- Needed: 60,000 left halves a year of a toy robot's head, which a child turns by hand 30° each way and which stays where it is set.
- Datum: neck axis and top of the torso's deck.
- Deck: 3.3 mm thick with a 24.25 mm hole; it closes round the neck in two halves. Below it an O-ring, 18 x 2, lies 9 mm down in a seat of 10.7 mm radius. Stop walls stand 13 mm to each side, from 12.5 mm behind the axis. A push at a stop: 0.5 N m.
- Visor: 37.4 x 22.7 mm, curved to 40 mm radius, centre 33 up, face 27.4 ahead; a 1.2 mm flange all round, 1.8 behind the face.
- Lamp board: 30 x 15 x 1.6 mm, 33 up, 14 ahead; two 0.8 mm leads go down the neck.
- Ear: 28 mm disc with a 3 mm peg, 34 up, 4.5 ahead.
- Lens: 10.4 x 10.2 mm, 53.5 up, seated 26.6 ahead. Mouthpiece: 18.4 x 7.7 mm, 16 up, seated 27.3 ahead. Each has a 3 mm peg on the head's middle plane.
- Right half: 5.4 mm screw bosses 9 behind and 50 up, and 11 behind and 20 up, ending 8 and 10 mm right of the middle.

Splitting the head on its middle plane lets it close round visor and board. The deck closes round the neck afterwards, so neck and head can be one piece. Each half carries half the neck: a 24 mm journal in the deck's hole, and a 30 mm flange under it that keeps the head on.

Below the flange the neck is 18 mm in diameter. The O-ring there is squeezed from 2 to 1.7 mm and gives the friction. A 14 mm bore passes the leads, and a small rib pinches them.

A lug reaches 19 mm from the axis, and at 30° its corner meets the stop wall 14.5 mm behind the axis. At 0.5 N m it takes 35 N, of which 30 N act across the lug, 4 mm from its root. If this half carries it alone, on a section 1.7 × 4 mm, that is at most 26 MPa, which ABS bears.

The visor's flange sits in a rebate behind the window, so it cannot be pushed out. Walls are 2 mm, and screw wells reach across the parting to the right half's bosses. Injection moulding gives the finished skin.

CAD program (build123d, mm):

```python
"""Left helmet.

X runs backward, Y up, and Z to the head's left from its middle plane. The neck's axis is at X = -17, and the top of the torso's deck at Y = 287.
"""

import functools
import math
from bisect import bisect
from itertools import accumulate
from build123d import *

WALL = 2.0
DRAFT, LEAST = 1.5, 0.6  # on skins; on ribs, bosses and edges
RIB = 1.2
SEAT = 0.1  # round a piece that is trapped or cemented
FAR = 70  # beyond any shell
LEFT = 1
TORSO_Y = -17  # of the neck's axis, along X here
SCREW_D = 2.6
PILOT_D = 2.1
PILOT_DEPTH = 8.5
BOSS_D = 5.4
WELL_D, WELL_WALL, WELL_FLOOR, WELL_COLLAR = 5.5, 1.2, 1.6, 1
HEAD = dict(rows=[(294.5, -37.5, 3, 19.4, 19.4, 2.4), (301, -42.3, 4.3, 22, 22, 2.55), (305, -43.9, 5.2, 24.2, 24.2, 2.6), (312, -44.8, 6.5, 25.8, 25.8, 2.6),
                  (322, -45, 7, 26.2, 26.2, 2.6), (333, -44.9, 6.3, 24.7, 24.7, 2.55), (339, -44.6, 4.3, 21.8, 21.8, 2.5), (344.5, -44.4, 1, 17.2, 17.2, 2.55),
                  (351.5, -44, -4, 13.3, 13.3, 2.6)], start=(3, 2.2), end=(6.5, 2.3))
VISOR = [(0, 309), (10, 309.3), (18, 310.3, 1.5), (18.7, 320), (18.2, 329.6, 1.5), (10, 331.2), (0, 331.7)]
VISOR_FRONT, VISOR_R, VISOR_THICK, VISOR_FLANGE = -44.4, 40, 3, 1.2
VISOR_RIM, VISOR_RIM_RAISED, VISOR_RIM_FLANK = [(0, 304.5), (10, 304.8), (21.6, 306.4, 5), (22.6, 320), (21.8, 333.6, 5), (10, 336), (0, 336.6)], 2, 14
LENS_Y = 340.5
LENS_SEAT = -43.6
MOUTH_Y = 303
MOUTH_SEAT = -44.3
MOUTH_PAD = [(0, 298), (10, 298.2, 1.5), (10.8, 303.5, 1.5), (6.5, 307.5), (0, 307.6)]
CHIN_SLOT = [(1.2, 293), (1.2, 298.9)]
JAW_SEAM = [(-37, 300), (-22, 304.2), (-22, 305.2), (-37, 301)]
EAR_AT, EAR_PAD, EAR = (-21.5, 321), 26.6, [(14, 0), (13.6, 1.8), (11, 2.8), (10.5, 4.6), (8, 5.4), (0, 5.6)]
PEG_D = 3
NECK = [(275.1, 6.5), (275.4, 9.9), (276.7, 9.9), (276.95, 9), (280.9, 9), (281.4, 15), (283.1, 15), (283.35, 12), (287.2, 12), (287.6, 18.3), (298, 18.6)]
NECK_BORE = [(274, 7), (283, 7), (283.3, 10), (289.2, 10), (289.6, 16.3), (300, 16.6)]
NECK_LUG = (19, 4)
HEAD_SCREWS = [(-8, 337, -8, LEFT), (-6, 307, -10, LEFT)]
BOARD_THICK = 1.6
LAMP_BOARD_SIZE, LAMP_BOARD_AT, LEAD_GRIP = (30, 15), (-31, 320), (-21, 309)


def sin(degrees):
    return math.sin(math.radians(degrees))


def cos(degrees):
    return math.cos(math.radians(degrees))


def whole(shapes):
    return Compound(shapes) if isinstance(shapes, list) else shapes


def fused(first, *others):
    return functools.reduce(lambda a, b: whole(a.fuse(b)), others, first)


def less(first, *others):
    return functools.reduce(lambda a, b: whole(a.cut(b)), others, first)


def common(a, b):
    return whole(a.intersect(b))


def section(s, a0, a1, depth, fullness, tilt, base):
    """Half of a rounded section at Y = s, from the parting to its crown. Its sides lean in by the draft, and it tilts along Y for the draft of the ends."""
    middle, half, high = (a0 + a1) / 2, (a1 - a0) / 2, depth - base
    lean = min(sin(DRAFT) * abs(high), 0.6 * half)
    fine = []
    for k in range(161):
        turn = 90 - 90 * cos(k * 180 / 160)
        rise = abs(sin(turn)) ** (2 / fullness) if 0 < k < 160 else 0
        fine.append((middle + (half - lean * rise) * math.copysign(abs(cos(turn)) ** (2 / fullness), cos(turn)), s + tilt * abs(high) * rise, base + high * rise))
    run = [0, *accumulate(math.dist(a, b) for a, b in zip(fine, fine[1:]))]
    points = [fine[0]]
    for k in range(1, 12):
        i = bisect(run, run[-1] * k / 12) - 1
        share = (run[-1] * k / 12 - run[i]) / (run[i + 1] - run[i])
        points.append(tuple(a + (b - a) * share for a, b in zip(fine[i], fine[i + 1])))
    ways = [Vector(-lean, way * tilt * abs(high), way * high).normalized() * (run[-1] / 12) for way in (1, -1)]
    return Wire([Edge.make_spline([*points, fine[-1]], ways, parameters=list(range(13)), scale=False), Edge.make_line(fine[-1], fine[0])])


def between(rows, s):
    """The row at s, on smooth curves through the given ones that never overshoot them."""
    rates = [[(v - u) / (b[0] - a[0]) for u, v in zip(a, b)] for a, b in zip(rows, rows[1:])]
    slopes = [rates[0], *([2 * p * q / (p + q) if p * q > 0 else 0 for p, q in zip(a, b)] for a, b in zip(rates, rates[1:])), rates[-1]]
    k = min(max(bisect([r[0] for r in rows], s) - 1, 0), len(rows) - 2)
    h = rows[k + 1][0] - rows[k][0]
    t = (s - rows[k][0]) / h
    return [(1 + 2 * t) * (1 - t) ** 2 * a + t * (1 - t) ** 2 * h * p + t * t * (3 - 2 * t) * b + t * t * (t - 1) * h * q
            for a, b, p, q in zip(rows[k], rows[k + 1], slopes[k], slopes[k + 1])]


def body(side, inset, rows, start=None, end=None, count=24):
    """The half of a smooth body on one side of the parting, lofted along Y. With an inset it lies that far inside the skin, and runs past the parting and past open ends."""
    rows = [(s, a0, a1, above if side > 0 else below, fullness) for s, a0, a1, below, above, fullness in rows]
    first, last = rows[0][0] + (inset if start else -abs(inset) / 2), rows[-1][0] - (inset if end else -abs(inset) / 2)
    fine = []
    for k in range(301):
        s = first + (last - first) * (1 - cos(k * 180 / 300)) / 2
        (_, a0, a1, high, fullness), ahead = between(rows, s), between(rows, s + 0.1)
        steep = [math.hypot(1, (b - a) / 0.1) for a, b in zip((a0, a1, high), ahead[1:])]
        a0, a1, high, share = a0 + inset * steep[0], a1 - inset * steep[1], high - inset * steep[2], 1
        for how, gone in ((start, s - first), (end, last - s)):
            if how and gone < (depth := max(how[0] - inset, 1.5)):
                round_part = (1 - (1 - max(gone, 0) / depth) ** how[1]) ** (1 / how[1])
                share *= 0.15 + 0.85 * round_part
        middle = (a0 + a1) / 2
        fine.append((s, middle + (a0 - middle) * share, middle + (a1 - middle) * share, high * share, fullness))
    run = [0, *accumulate(math.hypot(b[0] - a[0], max(abs(v - u) for u, v in zip(a[1:4], b[1:4]))) for a, b in zip(fine, fine[1:]))]
    wires = []
    for k in range(count):
        i = min(bisect(run, run[-1] * k / (count - 1)) - 1, len(fine) - 2)
        a, b, t = fine[i], fine[i + 1], (run[-1] * k / (count - 1) - run[i]) / (run[i + 1] - run[i])
        s, a0, a1, high, fullness = (u + (v - u) * t for u, v in zip(a, b))
        wires.append(section(s, a0, a1, side * high, fullness, sin(DRAFT) * (1 - 2 * k / (count - 1)) * 0.8, -side * abs(inset) / 4))
    return Solid.make_loft(wires)


def outline(points, z=0.0):
    """A closed outline through (x, y) points; a point with a third number has its corner rounded by that radius."""
    path = []
    for before, (x, y, *radius), after in zip([points[-1], *points], points, [*points[1:], points[0]]):
        corner = Vector(x, y, z)
        if not radius:
            path.append([corner])
            continue
        a, b = ((Vector(*p[:2], z) - corner).normalized() for p in (before, after))
        half = a.get_angle(b) / 2
        back = radius[0] * cos(half) / sin(half)
        path.append([corner + a * back, corner + (a + b).normalized() * radius[0] * (1 / sin(half) - 1), corner + b * back])
    edges = []
    for here, following in zip(path, [*path[1:], path[0]]):
        edges += [Edge.make_three_point_arc(*here)] if here[1:] else []
        edges.append(Edge.make_line(here[-1], following[0]))
    return Wire(edges)


def grown(points, by):
    """The same outline, further out all round."""
    ring = list(zip([points[-1], *points], points, [*points[1:], points[0]]))
    turn = math.copysign(1, sum(p[0] * b[1] - p[1] * b[0] for _, p, b in ring))
    out = []
    for a, p, b in ring:
        u, v = (Vector(q[1] - r[1], r[0] - q[0]).normalized() * turn for q, r in ((p, a), (b, p)))
        shift = (u + v) * by / (1 + u.dot(v))
        out.append((p[0] + shift.X, p[1] + shift.Y, *(max(r + by * math.copysign(1, u.cross(v).Z * turn), 0.2) for r in p[2:])))
    return out


def both(points):
    """An outline that is symmetric about Y, from its right half."""
    ring = [*points, *((-x, *rest) for x, *rest in points[::-1] if x)]
    return [p for a, p, b in zip([ring[-1], *ring], ring, [*ring[1:], ring[0]]) if not a[1] == p[1] == b[1]]


def box_outline(x0, y0, x1, y1, *radius):
    return [(x0, y0, *radius), (x1, y0, *radius), (x1, y1, *radius), (x0, y1, *radius)]


def prism(points, z0, z1, draft=0.0):
    """The outline at z0, drawn to z1; with draft it narrows on the way."""
    if draft:
        return Solid.make_loft([outline(points, z0), outline(grown(points, -abs(z1 - z0) * math.tan(math.radians(draft))), z1)], ruled=True)
    return Solid.extrude(Face(outline(points, z0)), (0, 0, z1 - z0))


def slab(x0, y0, z0, x1, y1, z1):
    return Solid.make_box(abs(x1 - x0), abs(y1 - y0), abs(z1 - z0), Plane((min(x0, x1), min(y0, y1), min(z0, z1))))


def post(at, radius, z0, z1, draft=0.0):
    """A round post of that radius at z0; with draft it narrows toward z1."""
    plane = Plane((*at[:2], z0), x_dir=(cos(37), sin(37), 0), z_dir=(0, 0, z1 - z0))
    if draft:
        return Solid.make_cone(radius, radius - abs(z1 - z0) * math.tan(math.radians(draft)), abs(z1 - z0), plane)
    return Solid.make_cylinder(radius, abs(z1 - z0), plane)


def turned(profile, side=0, inset=0.0, smooth=False):
    """A body of revolution about X from (x, radius) points: the half on one side of the parting, or whole if it has an inset or no side."""
    if inset:
        ring = list(zip([profile[0], *profile], profile, [*profile[1:], profile[-1]]))
        normals = [Vector(b[1] - a[1], a[0] - b[0]).normalized() for a, _, b in ring]
        profile = [(x + inset * (n.X if r else math.copysign(1, n.X)), r + inset * n.Y if r else 0, *(max(c - inset, 0.5) for c in rest)) for (x, r, *rest), n in zip(profile, normals)]
    feet = [[] if not p[1] else [(p[0], 0)] for p in (profile[0], profile[-1])]
    if smooth:
        back = [profile[-1], *feet[1], *feet[0], profile[0]]
        wire = Wire([Edge.make_spline([Vector(p) for p in profile]), *(Edge.make_line(a, b) for a, b in zip(back, back[1:]))])
    else:
        wire = outline([*feet[0], *profile, *feet[1]])
    if side and not inset:
        return Solid.revolve(Face(wire), 180, Axis((0, 0, 0), (side, 0, 0)))
    return Solid.revolve(Face(wire).rotate(Axis.X, -90 * (side or 1)), 360, Axis.X)


def spun(points):
    """A body of revolution about Z from a closed outline of (radius, z) points."""
    return Solid.revolve(Face(outline(points)).rotate(Axis.X, 90), 360, Axis.Z)


def recess(skin, points, z0, z1, depth):
    """The room for a patch that is let into a skin."""
    return less(prism(points, z0, z1, -LEAST), skin(depth))


def trim(points, side, lean=LEAST):
    """Cuts a half shell back to an outline; the edge that it leaves is drafted toward the cavity."""
    return prism(points, -side * 2, side * FAR, -lean)


def rib(a, b, side, top=None, thick=RIB):
    """A drafted rib from a to b, from its top out to the wall. Without a top it reaches the parting."""
    along = Vector(b[0] - a[0], b[1] - a[1])
    place = Pos(*a[:2]) * Rot(0, 0, math.degrees(math.atan2(along.Y, along.X)))
    return place * prism(box_outline(0, -thick / 2, along.length, thick / 2), -side if top is None else top, side * FAR, -LEAST)


def screw_posts(screws, side, past=False):
    """The bosses and wells of one half, out to its wall; or what of them stands past the parting."""
    posts = []
    for x, y, level, head in screws:
        radius, tip = (WELL_D / 2 + WELL_WALL, level - head * WELL_COLLAR) if side == head else (BOSS_D / 2, level)
        if not past or tip * side < 0:
            posts.append(post((x, y), radius, tip, 0 if past else side * FAR, -LEAST))
    return posts


def screw_holes(screws, side):
    holes = []
    for x, y, level, head in screws:
        if side == head:
            floor, bore, collar = WELL_FLOOR, SCREW_D / 2 + 0.15, BOSS_D / 2 + SEAT
            profile = [(0, -2), (collar, -2), (collar, 0), (bore, 0), (bore, floor), (WELL_D / 2, floor), (WELL_D / 2 + FAR * sin(LEAST), FAR), (0, FAR)]
        else:
            profile = [(0, 0.5), (PILOT_D / 2 + 0.8, 0.5), (PILOT_D / 2 + 0.02, -0.3), (PILOT_D / 2 - 0.07, -PILOT_DEPTH), (0, -PILOT_DEPTH)]
        holes.append(Pos(x, y, level) * Rot(0, 0, 53) * spun([(r, z * head) for r, z in profile]))
    return holes


X_TO_Y = Rot(0, 0, 90)
FACING = Location(Plane((0, 0, 0), x_dir=(0, 0, 1), z_dir=(-1, 0, 0)))  # a front view, in the frame of the head
NECK_FRAME = Pos(TORSO_Y, 0) * X_TO_Y


@functools.cache
def head_skin(side, inset=0.0):
    neck = turned(NECK_BORE, side, inset - WALL - 1e-3) if inset else turned(NECK, side)
    return fused(body(side, inset, **HEAD), NECK_FRAME * neck, post(EAR_AT, EAR[0][0] - 0.5 - inset, side * (EAR_PAD - inset), side * 15, -10))


def face_relief(side):
    """The raised rim round the visor, and the pad under the mouthpiece."""
    rim = common(prism(both(VISOR_RIM), 33, 48, VISOR_RIM_FLANK), visor_drum(-VISOR_RIM_RAISED))
    return [common(FACING * part, slab(-FAR, 0, 0, 0, 400, side * FAR)) for part in (rim, prism(both(MOUTH_PAD), 37, -MOUTH_SEAT, 8))]


def visor_drum(inset):
    """In the front view."""
    return Pos(0, 0, -VISOR_FRONT - VISOR_R) * X_TO_Y * turned([(300, VISOR_R - inset), (340, VISOR_R - inset)])


def head_notches(side):
    window = prism(grown(both(VISOR), SEAT), 34.2, FAR)
    rebate = common(prism(grown(both(VISOR), VISOR_FLANGE + SEAT), 34.2, FAR), visor_drum(VISOR_THICK - VISOR_FLANGE - SEAT))
    return [FACING * tool for tool in (window, rebate, prism(both(CHIN_SLOT), 36.2, FAR), *(post((0, y), PEG_D / 2 + 0.05, 36, FAR) for y in (LENS_Y, MOUTH_Y)))]


side = LEFT

(x, y), (wide, high) = LAMP_BOARD_AT, LAMP_BOARD_SIZE
slot = box_outline(x - BOARD_THICK - 0.05, y - high / 2 - SEAT, x + 0.05, y + high / 2 + SEAT)
holder = less(prism(grown(slot, 1.1), side * (wide / 2 - 2.5), side * FAR, -LEAST), prism(slot, side * (wide / 2 + SEAT), 0, -LEAST))
grip = rib((LEAD_GRIP[0] - 2, LEAD_GRIP[1]), (LEAD_GRIP[0] + 2, LEAD_GRIP[1]), side, side * 0.75, 1.5)  # pinches the lamps' leads
with BuildPart() as half:
    add([head_skin(side), *face_relief(side)])
    add(prism(box_outline(TORSO_Y + 14, NECK[5][0], TORSO_Y + NECK_LUG[0], NECK[6][0]), 0, side * NECK_LUG[1], LEAST))
    add(less(head_skin(side, WALL), holder, grip, *screw_posts(HEAD_SCREWS, side)), mode=Mode.SUBTRACT)
    add([trim(box_outline(-FAR, y - below, seat, y + above), side) for y, seat, below, above in ((LENS_Y, LENS_SEAT, 5.2, 5.6), (MOUTH_Y, MOUTH_SEAT, 4, 4.1))], mode=Mode.SUBTRACT)
    add(recess(lambda inset: body(side, inset, **HEAD), JAW_SEAM, side * 15, side * 30, 0.4), mode=Mode.SUBTRACT)
    for notch in head_notches(side):
        add(notch, mode=Mode.SUBTRACT)
    add(screw_posts(HEAD_SCREWS, side, past=True))
    add([*screw_holes(HEAD_SCREWS, side), post(EAR_AT, PEG_D / 2 + 0.05, side * (EAR_PAD - 3), side * FAR)], mode=Mode.SUBTRACT)

result = half.part
```
